Please design the hanger that lets a metal blade circle a fishing leader. The leader is 0.5 mm wire with a soft nylon jacket. It is the axle, and it must run through the hanger in two places so that the hanger can't cock and bind.

The blade is 0.46 mm thick and has a 3.4 mm hole, with 0.77 mm of metal between hole and nose. It must swivel and swing freely, and must not come off once the leader is threaded. Fore and aft, on the leader's axis, sits a 3.5 mm ball with a 1 mm hole, which the hanger's ends must not enter.

Water drag is about 0.5 N. A strike can pull the blade straight away from the leader with 10 N. Use is in fresh water. We need 50,000 a year, and hand assemblers must be able to hook the blade on without tools.

A U blanked from brass strip and curled at both ends gives bow and bearings in one piece. Brass curls tightly without cracking and doesn't rust. Tumbling removes burrs that would cut the jacket, and nickel plating follows.

The curled loops have a 0.9 mm bore, 0.4 mm over the leader. Spread over 6.2 mm, they let the clevis tilt by under 4°. Outside they measure 1.6 mm, so they can't enter the balls' 1 mm holes, yet they pass easily through the blade's 3.4 mm hole. Each curl turns 270° and ends in a 0.4 mm lip, which leaves a slit of only 0.05 mm for the leader to escape through.

About 2 mm stays open between leader and bow, so the blade's 0.77 mm web swings freely but is trapped. The band is 1.1 × 0.35 mm. At 10 N the middle of the bow sees about 180 MPa in simple bending, so the strip should be of rolled temper.

The part in OpenSCAD (millimetres):

```openscad
// Clevis.

$fn = 96;

CLEVIS_W = 6.2;
CLEVIS_BAND = 1.1;
CLEVIS_DROP = 0.3;  // drop: from the leader to the bow's centre
CLEVIS_T = 0.35;
CLEVIS_BORE = 0.9;
CLEVIS_CURL = 270;
CLEVIS_LIP = 0.4;  // the lip shuts the loop

outer = CLEVIS_W / 2;
inner = outer - CLEVIS_BAND;

bore_r = CLEVIS_BORE / 2;
curl_r = bore_r + CLEVIS_T;

// Points on an arc about the origin, from angle a0 to a1
function arc(r, a0, a1) =
    let (n = ceil($fn * abs(a1 - a0) / 360))
    [for (i = [0:n]) let (a = a0 + (a1 - a0) * i / n) r * [cos(a), sin(a)]];

// Flat U: half-round bow with two straight legs
module clevis() {
    translate([0, 0, -curl_r])
        linear_extrude(CLEVIS_T)
            polygon(concat(
                [[-outer, 0]],
                [for (p = arc(outer, 180, 360)) p - [0, CLEVIS_DROP]],
                [[outer, 0], [inner, 0]],
                [for (p = arc(inner, 360, 180)) p - [0, CLEVIS_DROP]],
                [[-inner, 0]]
            ));
}

// Side view of one end: the leg runs into the curl, the curl into the lip
module curl_profile() {
    polygon(concat(
        [[-CLEVIS_DROP, -curl_r]],
        arc(curl_r, -90, CLEVIS_CURL - 90),
        [[-curl_r, -CLEVIS_LIP], [-bore_r, -CLEVIS_LIP]],
        arc(bore_r, CLEVIS_CURL - 90, -90),
        [[-CLEVIS_DROP, -bore_r]]
    ));
}

module curls() {
    for (x = [-outer, inner])
        translate([x, 0, 0])
            rotate([90, 0, 90])
                linear_extrude(CLEVIS_BAND)
                    curl_profile();
}

union() {
    clevis();
    curls();
}
```
